How do we hang a 24 V supply on the inside of a cabinet wall? It is a flat box, 97 × 159 mm and 30 mm thick, 480 g, rated at 150 W, and sheds its heat through its base.

In that base are four M3 threads at (±38.5, ±58.5) from its middle. A screw may enter them by 2 mm at most, and we stock countersunk M3 × 6. The wall is 1.5 mm steel. It has two holes for M4 × 6 cap screws, put in from outside, at (0, ±21.5) from the same middle. The wall must lie flat against whatever you put between, and so must the supply. The machine moves, so the supply is shaken. 100 a year.

The two hole patterns don't match, and the M3 screws can't start from outside the cabinet. A flat plate between supply and wall solves both: the supply is screwed to it on the bench, and the pair is then hung on the wall.

It is aluminium 5052, 97 × 159 mm like the supply, so it takes heat from the whole base and spreads it over the wall. It is left bare for the same reason.

The thickness of 5 mm comes from the screws. The M3 heads lie in countersinks, 1 mm below the wall's side, so 4 mm of each screw is in the plate and 2 mm enters the supply. The M4 screws pass 1.5 mm of wall and end 4.5 mm into their threads, short of the supply.

The outline is cut by laser, and the holes are countersunk and tapped in a jig.

The part in FreeCAD (millimetres):

```python
"""Supply carrier."""

import FreeCAD as App
import Part
from FreeCAD import Vector

CLEAR = {3: 3.4, 4: 4.5, 5: 5.5, 6: 6.6, 8: 9, 10: 11, 16: 18}
CARRIER_SCREWS = [(0, -21.5), (0, 21.5)]
SUPPLY_SIZE, SUPPLY_SCREWS = (97, 159, 30), [(x, y) for x in (-38.5, 38.5) for y in (-58.5, 58.5)]
CARRIER_T = 5
CARRIER_SINK_D = 8.7


def outline(points):
    vectors = [Vector(x, y, 0) for x, y in points]
    return Part.Face(Part.makePolygon(vectors + vectors[:1]))


def cut_corners(x0, x1, width, corner):
    y = width / 2
    return [(x1, corner - y), (x1, y - corner), (x1 - corner, y), (x0 + corner, y), (x0, y - corner), (x0, corner - y), (x0 + corner, -y), (x1 - corner, -y)]


def drill(d, depth, top):
    return Part.makeCylinder(d / 2, depth, top - Vector(0, 0, depth))


def topside(points, z):
    return [Vector(x, y, z) for x, y in points]


CARRIER_OUTLINE = cut_corners(-SUPPLY_SIZE[0] / 2, SUPPLY_SIZE[0] / 2, SUPPLY_SIZE[1], 2)
CARRIER_HOLES = [("drill", CLEAR[3], SUPPLY_SCREWS, CARRIER_SINK_D), ("tap", 4, CARRIER_SCREWS)]
corners = CARRIER_OUTLINE
thickness = CARRIER_T
holes = CARRIER_HOLES

plate = outline(corners).extrude(Vector(0, 0, thickness))
for _, d, points, *sinks in holes:
    for top in topside(points, thickness):
        plate = plate.cut(drill(d, thickness, top))
        for sink in sinks:
            depth = (sink - d) / 2
            plate = plate.cut(Part.makeCone(d / 2, sink / 2, depth, top - Vector(0, 0, depth)))

result = plate
Part.show(result)
```
